Brace a 13 mm shaft, turned to 12.98 mm, where it hangs from a robot flange, so that the short socket holding its end does not take all the bending. With the flange's lower face and the shaft's axis as datum, two M5 threads are 20 mm to each side, and four M6 wrist screws with 10 mm heads, on a 50 mm circle at 45° to that line, must go up past the part on a straight key; the shaft is fixed first and may not be pulled off its axis. Leaning hands bring up to 18 N m at the flange, along the line of the M5 threads, the tool is hosed down, and 60 are made a year.

The shaft decides the position, so the clamp has to follow it: it slides on freely, and its foot screws pass through 5.5 mm holes that let it settle before they are tightened.

It is milled from aluminium 6061-T6 and anodised. The foot is 54 mm long and 8 mm thick. If the clamp took the whole 18 N m, one foot screw would pull about 18,000 / 47 = 380 N, little for an M5.

The hub is 22 mm wide and 22 mm high with a 13 mm bore, held to H7 after anodising. A 1.5 mm slit opens it on one side, and a cross cut of the same width frees the jaws from the foot. Otherwise the stiff foot would hold the slit open. An M5 pinch screw closes the lower 12 mm, away from the flange, on the shaft.

The pinch screw's head is sunk 5 mm, flush with the hub, and the lug is no wider than the hub. That leaves about 2 mm beside the heads of the wrist screws.

The part in CadQuery (millimetres):

```python
"""Shaft clamp. Slit hub on a two-bolt foot; a cross cut frees both jaws from the foot, whose face is z = 0.

Drawn upside down: in use that face lies up against the flange, and z runs down the shaft."""

import math
import cadquery as cq

G18 = 9.73  # pipe thread G1/8
THREADS = {2.5: (0.45, 2.9), 4: (0.7, 4.5), 5: (0.8, 5.5), 6: (1, 6.6), G18: (0.907, 10.2)}
LEAD_IN = 0.5
FRAME_SCREW = 5
SHAFT_D = 13
CLAMP_H, CLAMP_HUB = 22, 22
CLAMP_FOOT_L, CLAMP_FOOT_W, CLAMP_FOOT_T = 54, 14, 8
CLAMP_SCREW_PITCH = 40
CLAMP_LUG, CLAMP_LUG_R, CLAMP_R = 17, 2, 4.5
CLAMP_SLIT, CLAMP_RELIEF_Z = 1.5, 8.5
PINCH_Y, PINCH_Z = 10.5, 16
PINCH_BORE_D, PINCH_BORE_DEPTH = 9, 5  # the pinch screw's head is sunk, out of the way of the key for the wrist screws
CLAMP_SCREWS = [(side * CLAMP_SCREW_PITCH / 2, 0) for side in (-1, 1)]


def clamp_hub(height):
    return (
        cq.Workplane("XY")
        .moveTo(-CLAMP_HUB / 2, 0)
        .threePointArc((0, -CLAMP_HUB / 2), (CLAMP_HUB / 2, 0))
        .lineTo(CLAMP_HUB / 2, CLAMP_LUG)
        .lineTo(-CLAMP_HUB / 2, CLAMP_LUG)
        .close()
        .extrude(height)
        .edges("|Z and >Y")
        .fillet(CLAMP_LUG_R)
    )


foot = (
    clamp_hub(CLAMP_FOOT_T)
    .union(cq.Workplane("XY").slot2D(CLAMP_FOOT_L, CLAMP_FOOT_W).extrude(CLAMP_FOOT_T))
    .edges("|Z")
    .filter(
        lambda e: abs(e.Center().x) < CLAMP_HUB / 2 + 1
        and math.isclose(abs(e.Center().y), CLAMP_FOOT_W / 2, abs_tol=1e-4)
    )
    .fillet(CLAMP_R)
)

clamp = (
    clamp_hub(CLAMP_H)
    .union(foot)
    .faces(">Z")
    .workplane(origin=(0, 0, CLAMP_H))
    .cskHole(SHAFT_D, SHAFT_D + 2 * LEAD_IN, 90)
    .pushPoints(CLAMP_SCREWS)
    .hole(THREADS[FRAME_SCREW][1])
)

relief = (
    cq.Workplane("XY")
    .box(CLAMP_HUB, CLAMP_LUG, CLAMP_SLIT, centered=(True, False, False))
    .translate((0, 0, CLAMP_RELIEF_Z))
)
slit = cq.Workplane("XY").box(CLAMP_SLIT, CLAMP_LUG, CLAMP_H, centered=(True, False, False))
clamp = clamp.cut(relief).cut(slit)

# pinch screw: clearance and head bore in one jaw, thread in the other
clamp = (
    clamp
    .copyWorkplane(cq.Workplane("YZ", origin=(CLAMP_HUB / 2, PINCH_Y, PINCH_Z)))
    .cboreHole(THREADS[FRAME_SCREW][1], PINCH_BORE_D, PINCH_BORE_DEPTH, depth=CLAMP_HUB / 2)
    .copyWorkplane(cq.Workplane("YZ", origin=(0, PINCH_Y, PINCH_Z)))
    .hole(FRAME_SCREW, depth=CLAMP_HUB / 2)
)

result = clamp
```
